A toy robot's left shoulder cap turns on the torso and carries the arm. This is its rear half. Datum: the swing axis, 0.4 mm outside the torso's wall, on the plane where front and rear halves meet.

- Torso wall: 0.4 to 2.1 mm inward, bore 9.2 mm. The torso splits on the same plane.
- Click wheel: 4.2 to 7.2 mm inward, with a 6 mm square hole, corners up and back. It must turn with the cap.
- Inner bearing: 5.2 mm, 7.4 to 9 mm inward.
- Arm's ball: 20 mm in diameter, centred 12.2 mm outward and 0.8 mm down. Flats at 8.25 mm fore and aft, bore 7.9 mm along that axis. Its 14.6 mm neck swings from 8° inward to 90° outward, and must stop there.
- Front half: screw post on the ball's axis, with a 4.2 mm tip that reaches 1 mm into this half. A rubber ring round the axis, 8 mm inside and 2 mm thick, is squeezed to 1.45 mm on the ball's front flat. It presses the ball back and holds the arm where it is set.
- Arm and load: 30 mN m.
- 100,000 a year.

The swing axis lies in the plane between the halves and the arm's pivot stands square to it, so each half can be moulded without slides and the pair closes round the arm's ball. I use ABS for a clean visible dome, 25.5 mm deep with a wall of about 1.6 mm.

Inward, the half carries its share of one stepped spigot. A 9 mm journal turns in the torso's wall, and a 12.5 mm flange behind the wall keeps the cap on. A 5.9 mm square drives the click wheel. A 5 mm journal at the end runs in the inner bearing, so the arm's weight is held at two places.

For the arm, a 7.6 mm pivot enters the ball's bore, and a face at 8.25 mm bears on its flat. The screw passes through this pivot, with its head sunk at the back.

The boss behind that face is 12 mm across. Round a plain 4.8 mm hole that would leave 3.6 mm of plastic on a 1.6 mm dome, which would show as a sink mark round the hole. So the hole widens to 9 mm from 9.9 mm behind the seam outward, which leaves about 1.5 mm all round and 1.65 mm under the face.

The shell is cut away for the neck. The edges of that opening are the stops.

CAD program (CadQuery, mm):

```python
"""Left cap rear."""

import cadquery as cq
from math import cos, radians, sin, tan


def rect(u0, u1, v0, v1):
    return [(u0, v0), (u1, v0), (u1, v1), (u0, v1)]


WALL = 1.7
DRAFT = 1
PIN_DRAFT = 0.7
PAST = 4  # posts and tubes start an eighth of this past the seam
CLEAR, COUNTERBORE = 2.6, 4.8  # clearance hole
TUBE_D, SPIGOT_D, SPIGOT_H = 7, 4.2, 1
SEAT = 2.6  # from the seam to the face under a screw's head
SPREAD_AT = (12.2, 0, -0.8)  # in the shoulder cap
SPREAD_RANGE = (-8, 90)
SHOULDER_PIN_D, SHOULDER_FLANGE_D, DIAMOND = 9, 12.5, 4.2
JOURNAL_D = 5
FORK_X = (-9, -7.4)
DETENT_X = (-7.2, -4.2)
CAP = [(15, 0), (15.3, 6), (14.2, 14), (10.6, 20.8), (5.2, 24.6), (0, 25.5)]
CAP_CUT = [(4.2, -20), (4.2, -14.2), (7, -10.3), (11.5, -7.6), (18, -5), (30, -1.3), (30, -20)]
KNUCKLE_NECK_R = 7.3
ARM_PIN_D = 7.6
BALL_FLAT = 8.25
BALL_THRUST_R = 6
BOSS_CORE_D, BOSS_CORE_Y = 9, 9.9  # the wide end of the screw's hole, and how far behind the seam it starts


def lean(length, angle=DRAFT):
    return abs(length) * tan(radians(angle))


def polar(at, radius, angle):
    return at[0] + radius * cos(radians(angle)), at[1] + radius * sin(radians(angle))


def inset(points, depth):
    """An outline moved inward by one depth."""
    flat = [cq.Vector(u, v, 0) for u, v in points]
    sense = 1 if sum(a.cross(b).z for a, b in zip(flat, flat[1:] + flat[:1])) > 0 else -1
    moved = []
    for i, p in enumerate(flat):
        before = (p - flat[i - 1]).normalized()
        after = (flat[(i + 1) % len(flat)] - p).normalized()
        q = p + cq.Vector(0, 0, sense).cross(before + after) * (depth / (1 + before.dot(after)))
        moved.append((q.x, q.y))
    return moved


def prism(points, start, end, draft=DRAFT):
    """An outline in x and z, at its true size at y = start, carried to end. It narrows by the draft, or widens if that is negative."""
    wires = [
        cq.Wire.makePolygon([cq.Vector(u, y, v) for u, v in inset(points, depth)], close=True)
        for y, depth in [(start, 0), (end, lean(end - start, draft))]
    ]
    return cq.Workplane(obj=cq.Solid.makeLoft(wires, True))


SPREAD = (SPREAD_AT[0], SPREAD_AT[2])


def turned_x(profile):
    """A profile of (radius, x) revolved about the X axis."""
    return cq.Workplane("XZ").polyline([(x, r) for r, x in profile]).close().revolve(360, (0, 0), (1, 0))


def turned_spread(profile):
    """A profile of (radius, y) revolved about the spread axis."""
    return cq.Workplane("XY", origin=SPREAD_AT).polyline(profile).close().revolve(360, (0, 0), (0, 1))


def peg(d, start, end, draft=0):
    """A round of diameter d at start. It narrows by the draft toward end, or widens if that is negative."""
    return turned_spread([(0, start), (d / 2, start), (d / 2 - lean(end - start, draft), end), (0, end)])


def cap_dome(wall=0):
    profile = inset([(0, 0), *CAP], wall)[1:-1] + [(0, CAP[-1][1] - wall)]
    points = [(x, r) for r, x in profile]
    return (
        cq.Workplane("XZ")
        .moveTo(*points[0])
        .spline(points[1:], includeCurrent=True)
        .lineTo(-1, 0)
        .lineTo(-1, points[0][1])
        .close()
        .revolve(360, (0, 0), (1, 0))
        .cut(prism(rect(-20, wall, -30, 30), 0, 20, -DRAFT))
    )


# skin
pin, flange = SHOULDER_PIN_D / 2, SHOULDER_FLANGE_D / 2
diamond = (
    cq.Workplane("YZ", origin=(-3.5, 0, 0))
    .polygon(4, 2 * DIAMOND)
    .extrude(DETENT_X[0] + 3.5)
)  # keys the detent wheel
skin = (
    cap_dome()
    .union(turned_x([(0, 1), (pin, 1), (pin, -2.4), (flange, -2.5), (flange, -3.9), (0, -4.1)]))
    .union(diamond)
    .cut(prism(rect(-9, DETENT_X[0], -6, 6), 0, 6, -DRAFT))
    .union(turned_x([
        (0, DETENT_X[1]),
        (JOURNAL_D / 2, DETENT_X[1]),
        (JOURNAL_D / 2, FORK_X[0] - 0.3),
        (JOURNAL_D / 2 - 0.4, FORK_X[0] - 0.7),
        (0, FORK_X[0] - 0.7),
    ]))
    .cut(peg(COUNTERBORE, SEAT, 45, -PIN_DRAFT))
    .cut(peg(BOSS_CORE_D, BOSS_CORE_Y, 45, -PIN_DRAFT))  # spares the dome a sink mark
    .intersect(cq.Workplane("XY").box(200, 100, 200, centered=(True, False, True)))
)


# room
def flank(down):
    return polar(polar(SPREAD, KNUCKLE_NECK_R, 180 + SPREAD_RANGE[0]), down, SPREAD_RANGE[0] - 90)


journal = turned_spread([
    (2.2, 6.2),
    (ARM_PIN_D / 2 - 0.4, 6.2),
    (ARM_PIN_D / 2, 6.6),
    (ARM_PIN_D / 2, BALL_FLAT),
    (BALL_THRUST_R, BALL_FLAT),
    (BALL_THRUST_R + 0.2, 17),
    (2.2, 17),
])

# The tube that carries a screw's head down to the seam, with a recess for the spigot.
recess = SPIGOT_D / 2 + 0.05
tube = turned_spread([
    (recess, -PAST / 8),
    (TUBE_D / 2, -PAST / 8),
    (TUBE_D / 2 + lean(45, PIN_DRAFT), 45),
    (0, 45),
    (0, SEAT + 1),
    (CLEAR / 2, SEAT + 1),
    (CLEAR / 2, SPIGOT_H),
    (recess, SPIGOT_H),
])

room = (
    cap_dome(WALL - 0.1)
    .union(prism(CAP_CUT, -2, 17))
    .union(prism(rect(SPREAD[0] + 3, 30, -12, SPREAD[1] + KNUCKLE_NECK_R + 0.03), -2,
                 KNUCKLE_NECK_R + 0.4))  # the notch into which the arm spreads
    .union(turned_x([(0, 2.5), (2.2, 2.5), (2.2, -3), (1.4, -5.8), (0, -5.9)]))
    .union(prism([flank(8), flank(18), (SPREAD[0], -19), (SPREAD[0], -8)], 0,
                 KNUCKLE_NECK_R, PIN_DRAFT))  # its edge stops the arm at the body
    .cut(journal)
    .cut(tube)
)

result = skin.cut(room)
```
